Two levers of a pair of pruning shears turn on this part, and it also sets how closely their edges rub.

Stack, measured downward from the underside of its head:

- washer, 1 mm thick, 13.5 mm outside, 8.2 mm bore;
- blade lever, 4 mm, bore 8 mm, which turns on this part with 0.01 mm of end play;
- hook lever, 4 mm, tapped M7 x 0.75 behind a counterbore 8 mm wide and 0.5 mm deep;
- DIN 934 nut, 5.5 mm high, tightened to 12 N m while this part is held with an ordinary spanner.

Allow 1,920 N of side load from the blade. Wear of 0.3 mm must be taken up by screwing further in. The head may stand up to 7 mm above the washer and is touched by the hand. Rain and sap reach it. 30,000 are needed a year.

One piece has to be bearing, adjusting screw and clamp. It is cold-headed from 23MnB4, its thread rolled, then hardened, ground on the shank and nickel-plated against rain.

The shank is 7.95 mm, 0.05 under the blade's bore, and 4.3 mm long. It passes the washer and carries 3.3 mm of blade: 1,920 / (7.95 x 3.3) = 73 MPa. Full thread starts 1.2 pitches further on, 5.2 mm under the head. That is 0.2 mm into the counterbore, which leaves 0.3 mm for wear.

At 15.5 mm long, the bolt ends 1 mm beyond the nut.

The head is 12.5 mm across and 5.5 mm high, domed so that it does not catch the hand. Two flats 10 mm apart take a common spanner for holding the setting while the nut is tightened.

The model, in CadQuery:

```python
"""Pivot bolt."""

import cadquery as cq

THREAD = 7
SHANK_D = 7.95
SHANK_L = 4.3
BOLT_L = 15.5
HEAD_D, HEAD_H, HEAD_SIDE, HEAD_TOP_D, HEAD_DOME_R = 12.5, 5.5, 2, 6.5, 7.5
HEAD_FLATS = 10

bolt = (
    cq.Workplane("XZ")
    .moveTo(HEAD_TOP_D / 2, HEAD_H)
    .lineTo(0, HEAD_H)
    .lineTo(0, -BOLT_L)
    .lineTo(THREAD / 2 - 0.5, -BOLT_L)
    .lineTo(THREAD / 2, 0.5 - BOLT_L)
    .lineTo(THREAD / 2, -SHANK_L - 0.1)
    .lineTo(SHANK_D / 2, -SHANK_L)
    .lineTo(SHANK_D / 2, 0)
    .lineTo(HEAD_D / 2, 0)
    .lineTo(HEAD_D / 2, HEAD_SIDE)
    .radiusArc((HEAD_TOP_D / 2, HEAD_H), -HEAD_DOME_R)
    .close()
    .revolve(360, (0, 0, 0), (0, 1, 0))
    .intersect(cq.Workplane("XY").box(2 * HEAD_D, HEAD_FLATS, 4 * BOLT_L))
)

result = bolt
```
